Behind the fuselage of an unmanned aircraft sits an air-cooled flat-twin engine that drives a pusher propeller. A light cowl in two halves, joined on the middle plane, covers it. This is the left half. In mm: x from the middle, y back from the nose, z up from the floor.

- Front rim meets the fuselage at y 1217: half width 122, z 351 to 542.
- Propeller face at y 1500.
- Left cylinder: axis at y 1380, z 463; fins 66 across; it reaches past x 140. A separate duct covers it.
- Air enters on top between y 1306 and 1424, within 35 of the middle, under a separate scoop.
- The exhaust pipe, 20 across, leaves below near y 1450.
- Inside the front rim, two bars on the fuselage's rear wall, one above and one below, each take a 2.9 mm tapping screw at x 44, y 1225.
- The joined cowl must slide off backwards with the engine in place.
- Petrol, oil, and heat from a muffler whose shield hangs 14 above the cowl's floor.
- 120 a year.

Heat and fuel choose the material: ABS would soften beside the muffler, while PPSU stands petrol, oil and about 180 °C. At 120 a year I vacuum-form it over one tool to a 1.6 mm wall and rout the openings. The sheet is coloured through, so it needs no paint.

Parting on the middle plane lets the half draw off sideways. It tapers from 122 mm half width in front to 44 mm at y 1492, 8 mm short of the propeller, and stays open there to let the cooling air out.

The cylinder's opening is 104 mm high and runs out through the front rim. That lets the joined cowl slide back past both cylinders. Half-notches on the parting make way for scoop and exhaust; the lower one is 19 mm wide in this half, so the pipe has 9 mm beside it. Two 3.2 mm holes near the front rim take the screws.

The floor falls about 21 mm from the exhaust's notch to the front rim. Without a drain, leaked petrol and oil would gather there, close to the hot muffler, with only the thin seam to the fuselage to let them out. So an 8 mm hole goes through the floor at x 12, y 1228. The exhaust leaves about 220 mm straight behind, so a plain hole would drip towards it. Bonded into the hole, flush inside, an aluminium tube of 6 mm bore, bent to 16 mm radius, runs below the floor, behind the screw, and lets go well to the side, at x 70, y 1260. The floor rises about 7 mm on that way, so the tube hangs clear of it and falls 3 mm to its open end, where a strap of the cowl's own sheet, bonded to the floor, holds it. The right half is this one's mirror image, and needs the same tube, mirrored.

The model, in build123d:

```python
"""Left cowl half."""

import math
from functools import cache
from build123d import *

PARTING = 0.08  # formed halves stop so far short of the plane in which they are bonded
CLEAR = {2.2: 2.5, 2.5: 2.9, 2.9: 3.2, 3: 3.4, 4: 4.5, 5: 5.5, 6: 6.6, 8: 8.5}  # holes that screws pass
POD = (
    (0, 0, 397, 397, 397, 2, 2),
    (10, 27, 368, 424, 397, 2, 2.1),
    (30, 49, 344, 451, 399, 2, 2.2),
    (80, 79, 321, 489, 406, 2.1, 2.6),
    (150, 104, 312, 525, 416, 2.2, 3.1),
    (260, 123, 311, 563, 426, 2.3, 3.8),
    (400, 132, 316, 587, 436, 2.4, 4.6),
    (520, 133, 320, 589, 444, 2.5, 5.2),
    (640, 133, 325, 583, 452, 2.8, 5.7),
    (760, 133, 330, 578, 462, 3.2, 6),
    (900, 132, 336, 581, 474, 3.5, 6),
    (1050, 129, 342, 585, 478, 3.8, 6),
    (1240, 122, 351, 587, 478, 4, 6),
)
POD_STATIONS = (0.4, 3, 8, 16, 28, 45, 68, 100, 140, 190, 250, 320, 400, 490, 580, 670, 760, 855, 950, 1045, 1140, 1240)
POD_END = 1216
TUCK = 0.11  # the sides draw in toward the belly
KEEL = 0.012  # flat crowns fall away from the parting by this much for each step of fullness, as draft
PROP_Z = 463
COWL = (
    (1217, 122, 351, 542, 478, 5, 6),
    (1300, 113, 357, 542, 470, 4.2, 4.8),
    (1400, 99, 366, 539, 463, 3.3, 3.6),
    (1460, 74, 390, 526, 463, 2.6, 2.7),
    (1492, 44, 424, 503, 463, 2.1, 2.1),
)
COWL_WALL, COWL_SCREW, RUN_ON = 1.6, (44, 1225), 24  # x, y; hollows run on past open ends
COWL_SIDE, COWL_AIR, COWL_EXHAUST = (1438, 456, 104), (1306, 1424, 35), (1422, 1478, 19)  # to y, z, height; from y, to y, half width
COWL_DRAIN, DRAIN_D = (12, 1228), 8  # x, y; hole for the drain's tube, which is bonded in


def block(x0, x1, y0, y1, z0, z1, mode=Mode.ADD):
    """A block between six faces."""
    add(Solid.make_box(x1 - x0, y1 - y0, z1 - z0, Plane((x0, y0, z0))), mode=mode)


def boss(seats, d, top, bottom, mode=Mode.ADD):
    """Round bosses, or holes, along the z of each seat."""
    add([Solid.make_cylinder(d / 2, top - bottom, Plane(s).offset(bottom)) for s in seats], mode=mode)


def seat(origin, way):
    """A place whose z points along way, and whose x points forward as far as it can."""
    way = Vector(way).normalized()
    ahead = Vector(0, -1, 0) if abs(way.Y) < 0.99 else Vector(1, 0, 0)
    return Plane(origin, x_dir=ahead - way * ahead.dot(way), z_dir=way).location


def blend(rows, at):
    """The values at a place between rows, on curves that never overshoot them."""
    k = max(i for i in range(len(rows) - 1) if i == 0 or rows[i][0] <= at)
    rates = [[(v - u) / (b[0] - a[0]) for u, v in zip(a[1:], b[1:])] for a, b in zip(rows, rows[1:])]
    slopes = [rates[0], *([2 * p * q / (p + q) if p * q > 0 else 0 for p, q in zip(a, b)] for a, b in zip(rates, rates[1:])), rates[-1]]
    h = rows[k + 1][0] - rows[k][0]
    t = (at - rows[k][0]) / h
    return [(1 + 2 * t) * (1 - t) ** 2 * a + t * (1 - t) ** 2 * h * p + t * t * (3 - 2 * t) * b + t * t * (t - 1) * h * q
            for a, b, p, q in zip(rows[k][1:], rows[k + 1][1:], slopes[k], slopes[k + 1])]


@cache
def row_at(rows, y):
    return blend([(math.sqrt(r[0]), *r[1:]) for r in rows], math.sqrt(y))


def hull_point(rows, y, angle, inset=0):
    """A point of a hull at an angle from its keel, inset square to the skin."""
    if inset:
        along = hull_point(rows, y + 0.05, angle) - hull_point(rows, y - 0.05, angle)
        around = hull_point(rows, y, angle + 0.001) - hull_point(rows, y, angle - 0.001)
        return hull_point(rows, y, angle) - along.cross(around).normalized() * inset
    half, bottom, top, mid, above, below = row_at(rows, y)
    u, v = math.sin(angle), -math.cos(angle)
    power, height, tuck = (above, top - mid, 0) if v > 0 else (below, mid - bottom, TUCK)
    r = (abs(u) ** power + abs(v) ** power) ** (-1 / power)
    keel = KEEL * (power - 2) * (2.5 if rows is COWL and v > 0 else 1)  # the cowl's top is low and wide
    return Vector(half * r * u * (1 - tuck * (r * v) ** 2), y, mid + height * r * v * (1 - keel * abs(r * u)))


@cache
def hull(rows, inset=0, past=0):
    """A smooth body through rows, or what lies inset under its skin; past carries it beyond open ends."""
    first, last = rows[0][0], rows[-1][0]
    stations = POD_STATIONS if rows is POD else sorted({first - past, *(first + (last - first) * k / 12 for k in range(13)), last + past})
    wires = []
    for y in stations:
        points = [hull_point(rows, y, k * math.pi / 20, inset) for k in range(40)]
        if y in (stations[0], stations[-1]):
            level = y + inset * (rows is POD and y == stations[0])
            points = [Vector(p.X, level, p.Z) for p in points]
        wires.append(Wire([Edge.make_spline(points, periodic=True, parameters=list(range(41)))]))
    return Solid.make_loft(wires)


def on_skin(solid, start, way):
    """The seat where a line from start leaves a body."""
    spot, normal = max(solid.find_intersection_points(Axis(start, way)), key=lambda hit: hit[0].dot(Vector(way)))
    return seat(spot, normal)


@cache
def cowl_seats():
    """The left screws, above and below."""
    return [on_skin(hull(COWL, 0, RUN_ON), (*COWL_SCREW, PROP_Z), (0, 0, way)) for way in (1, -1)]


def cowl_side():
    """The opening for a cylinder, which runs out at the front."""
    end, level, height = COWL_SIDE
    with BuildSketch(Plane.YZ) as s:
        with Locations(((end + POD_END - 30) / 2, level)):
            RectangleRounded(end - POD_END + 30, height, 14)
    return s.sketch.face()


def cowl_notch(size):
    """An opening on the parting, seen from above."""
    with BuildSketch(Pos(0, sum(size[:2]) / 2, PROP_Z)) as s:
        RectangleRounded(2 * size[2], size[1] - size[0], 9)
    return s.sketch.face()


@cache
def make_left_cowl_half():
    with BuildPart() as p:
        add(hull(COWL, 0, RUN_ON))
        add(hull(COWL, COWL_WALL, RUN_ON), mode=Mode.SUBTRACT)
        block(PARTING, 200, COWL[0][0], COWL[-1][0], 300, 600, Mode.INTERSECT)
        extrude(cowl_side(), 150, both=True, mode=Mode.SUBTRACT)
        extrude(cowl_notch(COWL_AIR), 150, mode=Mode.SUBTRACT)
        extrude(cowl_notch(COWL_EXHAUST), -150, mode=Mode.SUBTRACT)
        boss(cowl_seats(), CLEAR[2.9], 1, -4, Mode.SUBTRACT)
        boss([on_skin(hull(COWL, 0, RUN_ON), (*COWL_DRAIN, PROP_Z), (0, 0, -1))], DRAIN_D, 1, -4, Mode.SUBTRACT)
    return p.part


result = make_left_cowl_half()
```
